Upper housing of a gas pressure regulator. It clamps the diaphragm, encloses the setting spring and carries the adjusting screw.

Heights from the top of the clamp ring on the diaphragm:
- Clamp ring, 20.8 mm outside and 16.9 mm inside, to be pressed down evenly.
- Regulator body, bare 316L stainless steel: male thread 22 × 1 from -11.6 to -7.1 mm, with a shoulder at -13.6 mm that must not be touched.
- Spring 14 mm across, under a sliding button of 14.8 mm; force up to 143 N.
- Adjusting screw: M8 × 1, with a 12 mm collar whose top must come to a stop at 27.4 mm when backed off.
- Knob: skirt bore 20.6 mm, reaching down to 27.4 mm at its lowest. Its inner floor starts at 43.9 mm and must be stopped after six turns.
- Air above the diaphragm must breathe.
- Free space 32 mm across. Dry air, no process gas.
- One per regulator, 1,000 a year.

Both ends of the knob's travel are set by this housing. The collar stops under the M8 thread, and the knob lands on the top face, which I place at 37.9 mm: 6 mm below its start, or six turns of 1 mm.

The bore steps down from the 22 × 1 thread to 15 mm, just wide enough for the spring button to slide. The step between them presses on the clamp ring. The mouth ends 1.5 mm above the body's shoulder, so the ring takes all the force.

The M8 thread is 10.5 mm long, ample for 143 N. Outside, the 28.5 mm barrel narrows to a 20 mm neck that fits inside the knob's skirt. The neck is milled to 18 mm across flats for a spanner. A 1.5 mm hole through the barrel lets the diaphragm breathe.

All this is turned from 303 bar, since no process gas reaches it, and passivated. But bare 303 tightened on the body's 316L can gall, and the 22 × 1 thread might seize before the ring is fully clamped. So that thread is silver-plated, about 5 µm thick, after passivating and with the rest masked. The silver narrows its pitch diameter by about 0.02 mm, so it is cut that much wider and gauged to 6H when plated. The M8 thread stays bare, as the adjusting screw is silver-plated.

The part in build123d (millimetres):

```python
"""Regulator bonnet.

z = 0 is its open mouth, 12.08 mm below the top of the clamp ring; z points up to the knob.
REG_LIP, DISC_Z and HOUSING_Z are heights above the foot of the regulator body.
"""

from collections import namedtuple
from math import radians, tan
from build123d import *

Thread = namedtuple("Thread", "male d pitch start end")  # on the piece's own z axis
Drilled = namedtuple("Drilled", "at way d depth kind", defaults=["drill"])  # drill, flat, land (milled) or tap
FRONT = (0, -1, 0)
ON_FLOOR = (Align.CENTER, Align.CENTER, Align.MIN)
COARSE = {2: 0.4, 3: 0.5, 4: 0.7}
DRILL_POINT, TAP_RUNOUT = 140, 3  # degrees; pitches drilled beyond a thread
EDGE = 0.3
TEST_D = 1.5
REG_LIP = 36
REG_CLAMP_H = 5
SPRING_ROOM_D = 15
REG_FOIL = 0.08
DISC_Z = REG_LIP + REG_FOIL
HOUSING_Z, HOUSING_D, HOUSING_SHOULDER, HOUSING_H, HOUSING_NECK_D, HOUSING_AF, HOUSING_BEVEL = 29, 28.5, 34, 50, 20, 18, 1
HOUSING_THREAD = Thread(False, 22, 1, 0, 6.6)  # silver-plated, 0.005 thick, against galling; 6H when plated
HOUSING_TAP = Thread(False, 8, 1, 39.5, HOUSING_H)
HOUSING_HOLES = [Drilled((0, HOUSING_D / 2, HOUSING_H / 2), FRONT, TEST_D, HOUSING_D / 4)]  # vent


def steps(*rows, start=0, mode=Mode.ADD):
    """Diameters along z, each given with the height at which it ends."""
    for d, end in rows:
        with Locations((0, 0, start)):
            Cylinder(d / 2, end - start, align=ON_FLOOR, mode=mode)
        start = end


def bores(*rows, start=0):
    steps(*rows, start=start, mode=Mode.SUBTRACT)


def circles(piece, *places):
    """The round edges at these diameters and heights."""
    return [e for e in piece.edges().filter_by(GeomType.CIRCLE) for d, z in places
            if abs(e.radius - d / 2) < 1e-4 and (e.arc_center - Vector(0, 0, z)).length < 1e-4]


def hexagon(across, start, end):
    with BuildSketch(Plane.XY.offset(start)) as waste:
        Circle(across)
        RegularPolygon(across / 2, 6, major_radius=False, mode=Mode.SUBTRACT)
    extrude(waste.sketch, end - start, mode=Mode.SUBTRACT)


def drill(holes):
    for at, way, d, depth, kind in holes:
        outline = [(0, 0), (d / 2, 0), (d / 2, depth)]
        if kind == "tap":
            d, depth = d - COARSE[d], depth + TAP_RUNOUT * COARSE[d]
            outline += [(d / 2, outline[-1][1]), (d / 2, depth)]
        point = d / 2 / tan(radians(DRILL_POINT / 2)) if kind in ("drill", "tap") else 0
        across = Plane(at, z_dir=way).x_dir
        with BuildSketch(Plane(at, across, across.cross(Vector(way)))) as half:
            Polygon(*outline, (0, depth + point), align=None)
        revolve(half.sketch, Axis(at, way), mode=Mode.SUBTRACT)


def minor(thread):
    return round(thread.d - 1.08 * thread.pitch, 2)


with BuildPart() as p:
    steps((HOUSING_D, HOUSING_SHOULDER), (HOUSING_NECK_D, HOUSING_H))
    bores((HOUSING_THREAD.d, HOUSING_THREAD.end), (minor(HOUSING_THREAD), DISC_Z + REG_CLAMP_H - HOUSING_Z),
          (SPRING_ROOM_D, HOUSING_TAP.start), (HOUSING_TAP.d, HOUSING_H))
    chamfer(circles(p, (HOUSING_D, HOUSING_SHOULDER)), HOUSING_BEVEL)
    chamfer(circles(p, (HOUSING_D, 0), (HOUSING_NECK_D, HOUSING_H)), EDGE)
    hexagon(HOUSING_AF, HOUSING_SHOULDER, HOUSING_H)
    drill(HOUSING_HOLES)

result = p.part
```
